While a cap is screwed on, a small air cylinder presses a rubber buffer against the bottle, and this piece sits between rod and buffer. The cylinder lies on an acetal guide. Its rod has an inside M4 thread, 9 mm deep, 10 mm above the guide's surface, stands 3 mm out of the body when retracted, and travels 10 mm. The buffer is 15 mm across with an M4 stud 10 mm long. Along the rod, and on under the 32 mm long cylinder, the guide has a groove 12.1 mm wide and 6.1 mm deep. Capping twists the bottle with 0.7 N m at a radius of 17.5 mm, and the rod must not take that side load. Other parts pass 20 mm above the guide. The place is splashed with product; 60 a year.

The twist reaches the buffer as a side force of up to 0.7 / 0.0175 = 40 N. A thin piston rod should not carry it, so the jaw is an L: an upright for the buffer, and a tongue that runs in the guide's groove.

The tongue is 12 mm wide, which leaves 0.1 mm of play, and 34 mm long. At full stroke 17 mm of it is still under the cylinder, whose base keeps it from rising; the gap there is 0.1 mm.

The upright is 4 mm thick and 17 mm high, below the parts that pass over. Its 4.5 mm hole lies 10 mm up, on the rod's axis. The buffer's stud goes through it and 6 mm into the rod, so one thread holds all three. The clamping force runs straight through and does not bend the jaw.

Aluminium slides well on acetal and does not rust. The profile is milled from flat bar, with a 2.5 mm radius in the inner corner.

The part in build123d (millimetres):

```python
"""Clamp jaw. Its tongue slides in the front guide under the cylinder, and keeps the capping torque off the piston rod. It lies flat here: x from the buffer's side toward the cylinder, y up from the guide's surface."""

from build123d import *

CLEAR = {3: 3.4, 4: 4.5, 5: 5.5, 6: 6.6, 8: 9}
CLAMP_BODY = (32, 32, 20)
CLAMP_JAW_W, CLAMP_JAW_T, CLAMP_JAW_H, CLAMP_TONGUE = 12, 4, 17, (34, 6)
BELOW = (Align.CENTER, Align.CENTER, Align.MAX)
WEST = (-1, 0, 0)
UP = (0, 0, 1)


def facing(point, normal):
    """A place on a side face: z points out of it, y up."""
    return Location(Plane(point, x_dir=Vector(UP).cross(Vector(normal)), z_dir=normal))


def bore(diameter, depth):
    Cylinder(diameter / 2, depth, align=BELOW, mode=Mode.SUBTRACT)


length, depth = CLAMP_TONGUE
with BuildPart() as jaw:
    with BuildSketch() as outline:
        Polygon((0, -depth), (length, -depth), (length, -0.1), (CLAMP_JAW_T, -0.1), (CLAMP_JAW_T, CLAMP_JAW_H), (0, CLAMP_JAW_H), align=None)
        fillet(outline.vertices().sort_by_distance((CLAMP_JAW_T, 0, 0))[0], 2.5)
    extrude(amount=CLAMP_JAW_W / 2, both=True)
    with Locations(facing((0, CLAMP_BODY[2] / 2, 0), WEST)):
        bore(CLEAR[4], CLAMP_JAW_T)

result = jaw.part
```
